Below the worktop of a toy bench, a shelf ties the two legs together and holds loose pieces.

- Legs: 15 thick, 104 deep, to stand with their inner faces 179 apart. The shelf must set that distance during gluing.
- Each leg has a slot right through it, 70.2 wide and 8.2 high, with corners of 2.8 radius, centred on the leg's depth. The shelf is glued into both.
- The ends may stand out of the legs, but not beyond the worktop, which reaches 137 from the middle to each side.
- Between the legs it may reach 52 to front and rear of the middle.
- Load: 50 N at mid-span.
- Children touch all of it, and it is wiped with a damp cloth.
- 20,000 a year.

The slots fix the ends at 70 x 8, so the free choices are what locates the legs and how far the ends run.

I make it of one planed pine board, 236 long. The ends stand 13.5 out of the legs, so they need no trimming flush after gluing. Between the legs the board is 12 wider at the rear, over a length of 179. The two shoulders stop against the legs' inner faces and set the distance. At their inside corners the router runs on with a 2.8 radius, so that the shoulders seat fully.

The long edges are rounded 3, which lets the ends fill the slots' round corners and suits small hands. Outer corners are rounded 4. In bending, 50 N x 179 / 4 over a section of 82 x 8 gives about 3 MPa, little for pine. The varnish leaves bare only the bands glued inside the legs.

The model, in OpenSCAD:

```openscad
// Shelf. Its ends are tenons, whose round edges fill the routed slots of the legs.

$fn = 96;

BOARD = 15; // thickness of the legs
CORNER = 3; // rounding along the edges of both faces
PANEL_X = 97;
NOTCH_R = 2.8; // the router leaves the ends of notches round, or runs on past their corners where these must seat
SHELF_L = 236;
SHELF_W = 70;
SHOULDER = 12; // between the legs the shelf is so much wider at the rear, and sets their spacing
SHELF_R = 4; // its corners
STRIP_T = 8;

eps = 1;
inside = PANEL_X - BOARD / 2;
rear = SHELF_W / 2;
end_x = SHELF_L / 2 - SHELF_R; // centres of the corners at the ends
notch_x = inside + NOTCH_R;
// centre of the corner that runs tangentially from the notch into the rear edge
lip_x = notch_x + sqrt(pow(NOTCH_R + SHELF_R, 2) - pow(SHELF_R, 2));

// Rounded edge from the lower face to the upper one, bulging towards side (1 or -1)
function edge(x, side) = let (step = 360 / $fn) concat(
    [for (a = [-90 : step : 0]) [x + side * CORNER * cos(a), CORNER + CORNER * sin(a)]],
    [for (a = [0 : step : 90]) [x + side * CORNER * cos(a), STRIP_T - CORNER + CORNER * sin(a)]]
);

// Round post that forms one corner of a board
module post() {
    rotate_extrude()
        polygon(concat([[0, 0]], edge(SHELF_R - CORNER, 1), [[0, STRIP_T]]));
}

// Board with rounded edges, given the centres of its corners
module board(xs, ys) {
    hull()
        for (x = xs, y = ys)
            translate([x, y, 0])
                post();
}

// Router cut that flares towards both faces
module notch() {
    r = NOTCH_R + CORNER;
    rotate_extrude()
        polygon(concat(
            [[0, -eps], [r, -eps]],
            edge(r, -1),
            [[r, STRIP_T + eps], [0, STRIP_T + eps]]
        ));
}

// Middle of the shelf, up to the notches
module web() {
    difference() {
        linear_extrude(STRIP_T)
            polygon([
                [-lip_x, 0],
                [lip_x, 0],
                [lip_x, rear - SHELF_R],
                [notch_x, rear],
                [-notch_x, rear],
                [-lip_x, rear - SHELF_R]
            ]);
        for (side = [-1, 1])
            translate([side * notch_x, rear, 0])
                notch();
    }
}

module shelf() {
    union() {
        // front half, over the full length
        board([-end_x, end_x], [-rear + SHELF_R, 0]);
        // rear half of the tenons
        for (side = [-1, 1])
            board([side * lip_x, side * end_x], [0, rear - SHELF_R]);
        // shoulders between the legs
        board([-inside + SHELF_R, inside - SHELF_R], [0, rear + SHOULDER - SHELF_R]);
        web();
    }
}

shelf();
```
